Shot flows down from a hopper to a blast wheel through a 54 mm butterfly valve; this is its body, 60 a year. The datum is where the stem's axis crosses the flow. The hopper's outlet plate lies 19 mm above, with a 60 mm bore and four M6 threads on a 94 mm circle, at 45° to the stem. Below, a soft sleeve of 63 mm bore grips a neck that ends 35 mm down. The 14 mm stem runs in a bush 20 mm across and 20 mm long on one side. On the other, a fixed tube enters with a 20 mm nose, and its 35 mm shoulder rests 53 mm out. A 7 mm wide wiper, also 20 mm across, lies inboard of each. A return spring's 4 mm leg, parallel to the stem, enters on the tube's side, 20.7 mm to the right, seen from there, and 10.9 mm below the axis, to 36 mm from the flow. It pushes sideways with 280 N.

Bush and tube must line up, or the stem binds. One 20 mm hole is therefore reamed straight across a solid body, turned from C45 bright bar. The body is 110 mm in diameter and 38 mm high, with the stem at mid-height, which leaves 9 mm of steel above and below that hole.

A 59.4 mm spigot, 4 mm high, centres the valve in the outlet. Four 6.6 mm holes pass the screws. The neck is 63.5 mm across, so the sleeve stretches slightly over it.

On the tube's side a flat is milled 53 mm from the centre for the shoulder. The spring's leg enters beyond that flat, where the surface is still round and a drill would wander. An 8 mm spot face at 48.5 mm gives it a square start. The 4.4 mm hole is 13.5 mm deep, so the leg sits 12.5 mm in and doesn't touch the bottom.

The model, in OpenSCAD:

```openscad
// Valve body. z runs up against the flow; the stem's axis lies along x at z = 99, with the tube on the -x side.

$fn = 192;
eps = 0.01;

PLATE = 10;
CLEAR_6 = 6.6;  // clearance hole, ISO 273

// The point that lies so far from another, at that angle.
function step(point, length, angle) = point + length * [cos(angle), sin(angle)];

function heading(start, end) = atan2(end[1] - start[1], end[0] - start[0]);

function ring(pcd, count, start = 45) =
    [for (k = [0 : count - 1]) step([0, 0], pcd / 2, start + 360 * k / count)];

WHEEL_V = -262;
OUTLET_W = 128;
OUTLET_BORE = 60;
NECK_D = 63.5;
NECK_W = [28, 64];
VALVE_W = 99;
VALVE_D = 110;
VALVE_BODY_W = [80, OUTLET_W - PLATE];
VALVE_HOLES = ring(94, 4);
VALVE_BORE = 54;  // passes about 145 kg of shot a minute when fully open
BUSH = [20, 20];
CYLINDER_AT = [-409, 271];
STROKE = 60;
TO_VALVE = norm([WHEEL_V, VALVE_W] - CYLINDER_AT);
CYLINDER_AIM = heading(CYLINDER_AT, [WHEEL_V, VALVE_W]) - asin(STROKE / 2 / TO_VALVE);
TUBE_SEAT = VALVE_D / 2 - 2;
SPRING_R = 22;
SPRING_TURNS = 19.5;
SPRING_BEND = 8;
SPRING_SOCKET = [4.4, 13.5];
SPRING_SPOT_D = 8;
SPRING_SPOT_X = 48.5;  // spot face in the valve body, on which the socket's drill starts square
SPRING_AIM = CYLINDER_AIM + 45;
SPRING_LEAD = atan2(SPRING_BEND, SPRING_R);
SPRING_HOLE = step([0, 0], norm([SPRING_R, SPRING_BEND]),
                   SPRING_AIM + 360 * SPRING_TURNS + 2 * SPRING_LEAD);  // for the spring's leg in this body
SPRING_SPOT = [-SPRING_SPOT_X, SPRING_HOLE[0], VALVE_W + SPRING_HOLE[1]];
VALVE_SECTION = [
    [VALVE_BORE, NECK_W[1]],
    [NECK_D, NECK_W[1]],
    [NECK_D, VALVE_BODY_W[0]],
    [VALVE_D, VALVE_BODY_W[0]],
    [VALVE_D, VALVE_BODY_W[1]],
    [OUTLET_BORE - 0.6, VALVE_BODY_W[1]],
    [OUTLET_BORE - 0.6, VALVE_BODY_W[1] + 4],
    [VALVE_BORE, VALVE_BODY_W[1] + 4]
];
LEAD_IN = 0.6;  // on every outside corner of a turned piece

function unit(v) = v / norm(v);

// A half section as [radius, level], with a chamfer at each outside corner.
function broken(section, edge = LEAD_IN) =
    let (points = [for (p = section) [p[0] / 2, p[1]]], n = len(points))
    [for (i = [0 : n - 1])
        let (here = points[i],
             a = unit(here - points[(i + n - 1) % n]),
             b = unit(points[(i + 1) % n] - here))
        each (cross(a, b) > 0.99 ? [here - a * edge, here + b * edge] : [here])];

// A box between two values on each axis.
module block(x, y, z) {
    translate([x[0], y[0], z[0]])
        cube([x[1] - x[0], y[1] - y[0], z[1] - z[0]]);
}

// A blind hole up along z that ends in the drill's point.
module drilled(diameter, depth) {
    rotate_extrude()
        polygon([
            [0, -eps],
            [diameter / 2, -eps],
            [diameter / 2, depth],
            [0, depth + 0.3 * diameter]
        ]);
}

difference() {
    rotate_extrude()
        polygon(broken(VALVE_SECTION));

    translate([-VALVE_D, 0, VALVE_W])
        rotate([0, 90, 0])
            cylinder(d = BUSH[0], h = 2 * VALVE_D);

    // seat of the stem tube
    block([-VALVE_D, -TUBE_SEAT], [-VALVE_D, VALVE_D], [VALVE_BODY_W[0] - eps, VALVE_BODY_W[1] + eps]);

    translate(SPRING_SPOT) {
        rotate([0, -90, 0])
            cylinder(d = SPRING_SPOT_D, h = VALVE_D / 2 - SPRING_SPOT_X);
        rotate([0, 90, 0])
            drilled(SPRING_SOCKET[0], SPRING_SOCKET[1]);
    }

    for (p = VALVE_HOLES)
        translate([p[0], p[1], VALVE_BODY_W[0] - eps])
            cylinder(d = CLEAR_6, h = VALVE_BODY_W[1] - VALVE_BODY_W[0] + 2 * eps);
}
```
